- Closes each end of a horizontal steel crossbar on a therapy robot, and anchors the stop for an arm that slides along it.
- Crossbar: tube 60 wide × 40 high, 5 mm wall, 1 mm inside corner radius.
- Datum: the bar's end face and centreline.
- A rail 42 mm wide and 9.5 mm high lies under the bar and ends 15 mm inside. Its end should be hidden in the end view.
- The stop is an M5 × 30 screw with a sleeve 15 mm long and 8 mm in outside diameter. It enters from below through the bar's lower wall, 10.75 mm in from the end and 8 mm toward the patient.
- The sliding arm strikes the screw head about 17.5 mm below the bar, with up to 300 N by hand.
- The left and right ends are mirror images; one part number is wanted.
- 100 a year, visible, indoors.

One small block can be both cover and nut. I mill it from 6061 and anodise it, since it stays in view.

The spigot is 47 × 27 mm, with 3 mm of play in a tube of nominal size, and 26 mm long. It sits 1.5 mm low, resting on the wall that the screw passes, so tightening does not pull the flange out of line. The play does no harm: the screw places the plug sideways and holds it down, and the flange lies against the bar's end.

It needs that play to enter raw tube. Ordinary tube may be 0.5 mm small outside and 0.5 mm thick in each wall, which leaves 28.5 mm of the 30 mm opening: 1.1 mm too little for a close spigot of 29.6 mm. Mine has 1.5 mm to spare there, so slightly hollow walls don't stop it either. With this wall the tube's inside corners are also often about 5 mm in radius, and up to 7 mm, not 1 mm; a close spigot with 3 mm edges jams in them, so the four long edges have a radius of 8 mm. Before fitting, file any weld seam flush over the first 26 mm.

The 66 × 56 × 5 mm flange is centred 5 mm below the bar's middle. It covers both the bar and the rail's end with about 3 mm to spare.

The stop blow tries to lever the screw out: 300 N × 17.5 / 4 mm gives about 1.3 kN. Ten millimetres of M5 thread, two diameters, holds that in aluminium. There are two tapped holes, 8 mm either side of the middle, so the same plug fits both ends. 1 mm chamfers ease entry.

The part in CadQuery (millimetres):

```python
"""End plug. Its flange covers the ends of bar and rail. Two holes for the stop screw let it serve either end."""

import cadquery as cq

SIDES = (-1, 1)
PITCH = {2.5: 0.45, 3: 0.5, 4: 0.7, 5: 0.8, 6: 1, 8: 1.25, 10: 1.5, 12: 1.75}
END_PLUG_PLAY, END_PLUG_R = 3, 8  # raw tube may be 1.5 tight inside, with corners of up to 7
BAR = (60, 40)
BAR_WALL = 5
BAR_R = 6
BAR_Z = 1410
BAR_HALF = 420
BOOM_Z = 1405
SLIDE, SLIDE_RANGE, STOP_HEAD = (88, 80, 94), (-90, 75), 8.5
SLIDE_FLOOR_L = 160
SHOULDER_Y = 250
BAR_STOPS = [SHOULDER_Y + SLIDE_RANGE[0] - SLIDE[1] / 2 - STOP_HEAD / 2, SHOULDER_Y + SLIDE_RANGE[1] + SLIDE_FLOOR_L / 2 + STOP_HEAD / 2]
END_PLUG = (66, 56, 5)
END_PLUG_DEPTH = 26
END_STOP_X = -8


def drill(body, face, spots, diameter, depth):
    return body.cut(face.pushPoints(spots).circle(diameter / 2).extrude(-depth))


def tap(body, face, spots, size, depth):
    """Blind tapped holes, drilled three pitches deeper than the thread."""
    body = drill(body, face, spots, size, depth)
    return drill(body, face, spots, size - PITCH[size], depth + 3 * PITCH[size])


flange = (
    cq.Workplane("XY")
    .center(0, BOOM_Z - BAR_Z)
    .rect(*END_PLUG[:2])
    .extrude(END_PLUG[2])
    .edges("|Z")
    .fillet(BAR_R + 2)
)
shank = (
    cq.Workplane("XY")
    .center(0, -END_PLUG_PLAY / 2)  # it lies on the wall that its screw passes
    .rect(BAR[0] - 2 * BAR_WALL - END_PLUG_PLAY, BAR[1] - 2 * BAR_WALL - END_PLUG_PLAY)
    .extrude(-END_PLUG_DEPTH)
    .edges("|Z")
    .fillet(END_PLUG_R)
)
plug = flange.union(shank).faces("<Z or >Z").edges().chamfer(1)

stop_face = cq.Workplane("XZ", origin=(0, BAR_WALL - BAR[1] / 2, BAR_STOPS[1] - BAR_HALF))
plug = tap(plug, stop_face, [(side * END_STOP_X, 0) for side in SIDES], 5, 13)

result = plug
```
